Every paw of a toy police dog shows three black claws in front; all four paws take the same piece.
- The paw is two shells that close on the claws' middle plane. Their front opening is 23.9 mm wide. It is 22.2 mm high at its sides and, with the lean that the mould needs, 23.5 mm where the shells meet.
- At the back of the opening, a slot runs across into both shells: 29.4 mm wide, 1.56 mm from front to back, and from 0.4 to 5.6 mm above the opening's middle.
- The claws may reach 20 mm forward of the slot's front.
- Children pull at them: 90 N must not draw them out. They also bump into furniture.
- 400,000 a year; no separate fixing operation on the line.

The slot can do all the holding. Two flat ears at the claws' root, 29.2 mm over both, lie in it and are trapped when the shells close. At a 90 N pull the ears, each 1.4 x 5 mm where it leaves the claws, are sheared by 90 / 14 = 6.4 MPa. That is little for ABS, but they also bend, so the pull must be tested.

The three claws are one moulding. Each is about 7 mm wide at 8.2 mm pitch and 22 mm high, and together they fill the opening's width. In height, its lean leaves up to 1 mm free above and below the middle one. A web joins them, but ends 4 mm short of the tips and lower than their tops, so they read as separate claws.

They reach 17.2 mm forward of the slot. The upper front edge is rounded by 5 mm and the edges of the sides by 1.4 mm, for small hands; only those on the underside stay square. Each claw is hollowed from behind, down to 2.6 mm from its tip, to avoid sink marks and save material. Between the hollows the web still leaves 3.6 mm or more solid, beside outer walls of 1.3 mm; that can sink, but in the grooves and underneath, where it hardly shows. All of it draws along the claws.

CAD program (FreeCAD, mm):

```python
"""Claws. z runs forward from their root."""

import math
import FreeCAD as App
import Part
from FreeCAD import Vector

CLAW_W, CLAW_PITCH, CLAW_H, CLAW_LONG = 7.2, 8.2, 22, 18.7
CLAW_EAR = (14.6, 0.5, 5.5, 1.4)


def slope(angle):
    return math.tan(math.radians(angle))


def oblong(x0, x1, y0, y1, r, z, inset=0.0):
    """The outline of a rectangle with round corners."""
    corners = [(x0 + r, y0 + r, 180), (x1 - r, y0 + r, 270), (x1 - r, y1 - r, 0), (x0 + r, y1 - r, 90)]
    arcs = [Part.makeCircle(r - inset, Vector(x, y, z), Vector(0, 0, 1), a, a + 90) for x, y, a in corners]
    edges = []
    for a, b in zip(arcs, arcs[1:] + arcs[:1]):
        edges += [a, Part.makeLine(a.Vertexes[-1].Point, b.Vertexes[0].Point)]
    return Part.Wire(edges)


def pad(x0, x1, y0, y1, r, top, edge, base, draft):
    """An outline extruded with draft from base to top, its top edge rounded."""
    rims = [oblong(x0, x1, y0, y1, r, z, (z - base) * slope(draft)) for z in (base, top)]
    block = Part.makeLoft(rims, True, True)
    return block.makeFillet(edge, [e for e in block.Edges if e.CenterOfMass.z > top - 0.01])


def brick(x0, x1, y0, y1, z0, z1):
    return Part.makeBox(x1 - x0, y1 - y0, z1 - z0, Vector(x0, y0, z0))


def rib(x0, x1, y0, y1, tip, root, draft):
    """A rib along z: the rectangle is its tip, and it grows to its root."""
    g = (tip - root) * slope(draft)
    # a wedge tapers along y, so it is made lying down and then stood up
    wedge = Part.makeWedge(x0 - g, root, -y1 - g, -y1, x0, x1 + g, tip, -y0 + g, -y0, x1)
    return wedge.rotated(Vector(0, 0, 0), Vector(1, 0, 0), 90)


reach, low, high, thick = CLAW_EAR
half, top = CLAW_W / 2, CLAW_H / 2
claws = []
for x in (-CLAW_PITCH, 0, CLAW_PITCH):
    claw = rib(x - half + 0.35, x + half - 0.35, 0.35 - top, top - 0.35, CLAW_LONG, 0, 1)
    claw = claw.makeFillet(5, [e for e in claw.Edges if e.CenterOfMass.z > CLAW_LONG - 0.01 and e.CenterOfMass.y > top - 1])
    claw = claw.makeFillet(1.4, [e for e in claw.Edges if e.CenterOfMass.z > 1 and e.CenterOfMass.y > 1 - top and abs(e.CenterOfMass.x - x) > 2])
    claws.append(claw)
joint = rib(-CLAW_PITCH, CLAW_PITCH, 0.7 - top, top - 2.5, CLAW_LONG - 4, 0, 1)  # joins the three
ears = brick(-reach, reach, low, high, 0, thick)
body = joint.multiFuse(claws + [ears]).removeSplitter()
for x in (-CLAW_PITCH, 0, CLAW_PITCH):
    body = body.cut(pad(x - half + 1.3, x + half - 1.3, 1.4 - top, top - 2.6, 1, CLAW_LONG - 2.6, 0.7, -0.5, 1))

result = body.removeSplitter()
Part.show(result)
```
